A rover's radio antenna stands inside a short mast, with a satellite receiver on a cap at the top. Design the tube between foot and cap.

- Datum: the tube's lower end, which stands on a flange 37 mm in diameter.
- Below, it slides over a plug 30.6 mm in diameter and 40 mm high. One M4 screw crosses both, 20 mm up.
- Above, a cap is glued in with a plug 30.8 mm in diameter and 15 mm long.
- The antenna, 12 mm in diameter, stands 7.5 mm off centre, from 26 to 326 mm up. The receiver's 4 mm lead rises beside it and crosses to the middle above its tip.
- 2.4 and 5.8 GHz must pass through the wall.
- A hand may push the top with 20 N.
- Desert sun and showers; two tubes a year.

Radio has to pass the wall, so metal is out. PVC pipe of 35 x 2 mm has a 31 mm bore that slides over both plugs, and it only needs sawing and one drilled cross hole of 4.5 mm.

The length is 384 mm. The antenna ends at 326 mm and the cap's plug takes the top 15 mm, which leaves 43 mm for the receiver's lead to cross over.

Strength is no problem. A 20 N push at the top gives 20 x 364 = 7.3 N m at the screw hole. With the hole taken off, the section modulus is about 1,340 mm³, so the stress is near 5 MPa, a small part of what PVC carries even when it is warm.

CAD program (CadQuery, mm):

```python
"""Mast tube."""

import cadquery as cq

CLEAR = {3: 3.4, 4: 4.5, 5: 5.5, 6: 6.6, 8: 9, 10: 11}
POST_TOP = 810
MAST_D = 35
MAST_WALL = 2
MAST_TOP = 1210
MAST_FLANGE = 6
MAST_SPIGOT = 40
MAST_CAP_T = 10
MAST_Z = POST_TOP + MAST_FLANGE
MAST_L = MAST_TOP - MAST_CAP_T - MAST_Z

tube = cq.Workplane("XY").circle(MAST_D / 2).circle(MAST_D / 2 - MAST_WALL).extrude(MAST_L)

mast_hole = (
    cq.Workplane("XZ", origin=(0, 0, MAST_SPIGOT / 2))
    .circle(CLEAR[4] / 2)
    .extrude(MAST_D, both=True)
)

result = tube.cut(mast_hole)
```
